Dishes ride on this removable part of a laboratory shaker, which circles with the table under it at up to 800 rpm.

- It rests on a flat table, 232 mm wide and 266 mm deep, with skirts turned down at front and rear.
- Four M4 thumbscrews stand in the skirts, 78.5 mm either side of the middle and 9.5 mm below the table's top. Each clamps with about 375 N. Two turns must free the part, which then lifts straight off.
- Flat floor for ware: at least 200 × 200 mm.
- A separate rubber liner, 1.5 mm thick, covers floor and walls and holds liquid. With a 200 mm dish in place it must catch 300 ml.
- Load: 25 N down, 35 N sideways.
- Users tie ware down with elastic cords from any side.
- It may reach 155 mm forward of the table's centre; the displays' window begins at 160 mm.
- Wiped with alcohol or detergent. Keep it light, since it shakes the machine.
- 3,000 a year.

Since the liner holds the liquid, the corners need not be tight, and the tray can be one laser-cut, folded and powder-coated sheet. In 1.2 mm aluminium it weighs about 0.3 kg; steel would weigh three times that and shake the fully loaded machine harder.

The tray is 18 mm high, which leaves 15.3 mm above the liner's floor. At about 575 cm² mean area that is 0.88 litre, less 0.47 for the dish: 0.41 litre.

Four tabs, 18 mm wide, drop over the skirts. Their 5.2 mm slots are open below, so loosened thumbscrews can stay in place. Clamped, the tabs need a friction coefficient of only 35 / (4 × 375) = 0.02 to hold. They stand 0.15 mm off each skirt, room for two coats of powder.

Front and rear walls rise at 58°, the sides at 70°. The flatter lean lets the punch in behind the tabs as they are bent.

Cords hook into 24 notches round the 280 × 272 mm rim and four corner holes.

CAD program (CadQuery, mm):

```python
"""Tray. Underside at z = 0."""

from math import cos, radians, sin, tan
import cadquery as cq

TABLE_D = 266
THUMB_X = 78.5
THUMB_DROP = 9.5
TRAY_RIM, TRAY_H, TRAY_T, TRAY_R = (280, 272), 18, 1.2, 4
TRAY_FLOOR, TRAY_FLARE = (248, 226), (70, 58)  # front and rear walls lean further to pass the punch that bends the tabs
NOTCH_W, FRONT_NOTCHES, SIDE_NOTCHES, NOTCH_DEPTHS = 2.6, (40.5, 6), (43, 6), (6, 8)  # pitch and count
CORD_HOLE_D, CORD_HOLE_AT, CORD_EAR = 4, (135.5, 119), 3
TAB_W, TAB_DROP, TAB_RELIEF, TAB_SLOT = 18, 15, 2, 5.2
TAB_PLAY = 0.15  # room for two coats of powder; the tabs spring over the rounded edges of the table


def lean(height, angle):
    return height * tan(radians(angle))


TRAY_SETBACK = [lean(2 * TRAY_T, flare / 2) for flare in TRAY_FLARE]
TRAY_WALL = [(TRAY_H - TRAY_T) / sin(radians(flare)) - 1.5 * setback for flare, setback in zip(TRAY_FLARE, TRAY_SETBACK)]
TRAY_BOTTOM = [size / 2 - setback for size, setback in zip(TRAY_FLOOR, TRAY_SETBACK)]
TRAY_TOP = [half + wall * cos(radians(flare)) for half, wall, flare in zip(TRAY_BOTTOM, TRAY_WALL, TRAY_FLARE)]
TRAY_LIP = [half + 3 * TRAY_T * sin(radians(flare)) for half, flare in zip(TRAY_TOP, TRAY_FLARE)]
TAB_ROOT = TABLE_D / 2 + TAB_PLAY - TRAY_T - TRAY_LIP[1]
TAB_L = TRAY_H - 2 * TRAY_T + TAB_DROP


def tray_wall(k):
    """k = 0: front and rear; k = 1: the sides."""
    return (
        cq.Workplane("XY")
        .polyline([(-TRAY_BOTTOM[k], 0), (TRAY_BOTTOM[k], 0), (TRAY_TOP[k], TRAY_WALL[1 - k]), (-TRAY_TOP[k], TRAY_WALL[1 - k])])
        .close()
        .extrude(TRAY_T)
    )


def tray_flange(k):
    width = TRAY_RIM[1 - k] / 2 - TRAY_LIP[1 - k]
    pitch, count = (FRONT_NOTCHES, SIDE_NOTCHES)[k]
    flange = (
        cq.Workplane("XY")
        .box(2 * (TRAY_TOP[k] + k * CORD_EAR), width, TRAY_T, centered=(True, False, False))
        .edges("|Z and >Y")
        .fillet(TRAY_R)
    )
    notches = (
        cq.Workplane("XY", origin=(0, width, 0))
        .rarray(pitch, 1, count, 1)
        .slot2D(2 * NOTCH_DEPTHS[k], NOTCH_W, 90)
        .extrude(TRAY_T)
    )
    flange = flange.cut(notches)
    if k:
        cord_holes = (
            cq.Workplane("XY", origin=(0, CORD_HOLE_AT[0] - TRAY_LIP[0], 0))
            .rarray(2 * CORD_HOLE_AT[1], 1, 2, 1)
            .circle(CORD_HOLE_D / 2)
            .extrude(TRAY_T)
        )
        return flange.cut(cord_holes)
    gaps = (
        cq.Workplane("XY", origin=(0, width, 0))
        .rarray(2 * THUMB_X, 1, 2, 1)
        .rect(TAB_W, 2 * (width - TAB_ROOT))
        .extrude(TRAY_T)
    )
    reliefs = (
        cq.Workplane("XY", origin=(0, width, 0))
        .pushPoints([(x + side * (TAB_W + TAB_RELIEF) / 2, 0) for x in (-THUMB_X, THUMB_X) for side in (-1, 1)])
        .slot2D(2 * (width - TAB_ROOT + TAB_RELIEF), TAB_RELIEF, 90)
        .extrude(TRAY_T)
    )
    return flange.cut(gaps).cut(reliefs)


def tray_tab():
    """Its open slot drops over the thumbscrew"""
    slot = (
        cq.Workplane("XY", origin=(0, TAB_L, 0))
        .slot2D(2 * (TAB_DROP - THUMB_DROP + 0.5) + TAB_SLOT, TAB_SLOT, 90)
        .extrude(TRAY_T)
    )
    return (
        cq.Workplane("XY")
        .box(TAB_W, TAB_L, TRAY_T, centered=(True, False, False))
        .edges("|Z and >Y")
        .fillet(TRAY_R)
        .cut(slot)
    )


def fold(start, length, angle):
    """A bend of the tray along the x axis of start, and the place where the next flat begins."""
    pivot = 2 * TRAY_T if angle > 0 else -TRAY_T
    bend = (
        cq.Workplane("XZ")
        .rect(length, TRAY_T, centered=(True, False))
        .revolve(abs(angle), (0, pivot, 0), (1 if angle > 0 else -1, pivot, 0))
    )
    turn = cq.Location((0, 0, pivot), (1, 0, 0), angle) * cq.Location((0, 0, -pivot))
    return bend.val().moved(start), start * turn


tray = cq.Workplane("XY").box(2 * TRAY_BOTTOM[0], 2 * TRAY_BOTTOM[1], TRAY_T, centered=(True, True, False))
for side in range(4):
    k = side % 2
    edge = cq.Location((0, 0, 0), (0, 0, 1), 90 * side) * cq.Location((0, TRAY_BOTTOM[1 - k], 0))
    heel, wall = fold(edge, 2 * TRAY_BOTTOM[k], TRAY_FLARE[1 - k])
    lip, flange = fold(wall * cq.Location((0, TRAY_WALL[1 - k], 0)), 2 * TRAY_TOP[k], -TRAY_FLARE[1 - k])
    tray = (
        tray.union(heel)
        .union(tray_wall(k).val().moved(wall))
        .union(lip)
        .union(tray_flange(k).val().moved(flange))
    )
    for x in () if k else (-THUMB_X, THUMB_X):
        knee, tab = fold(flange * cq.Location((x, TAB_ROOT, 0)), TAB_W, -90)
        tray = tray.union(knee).union(tray_tab().val().moved(tab))

result = tray
```
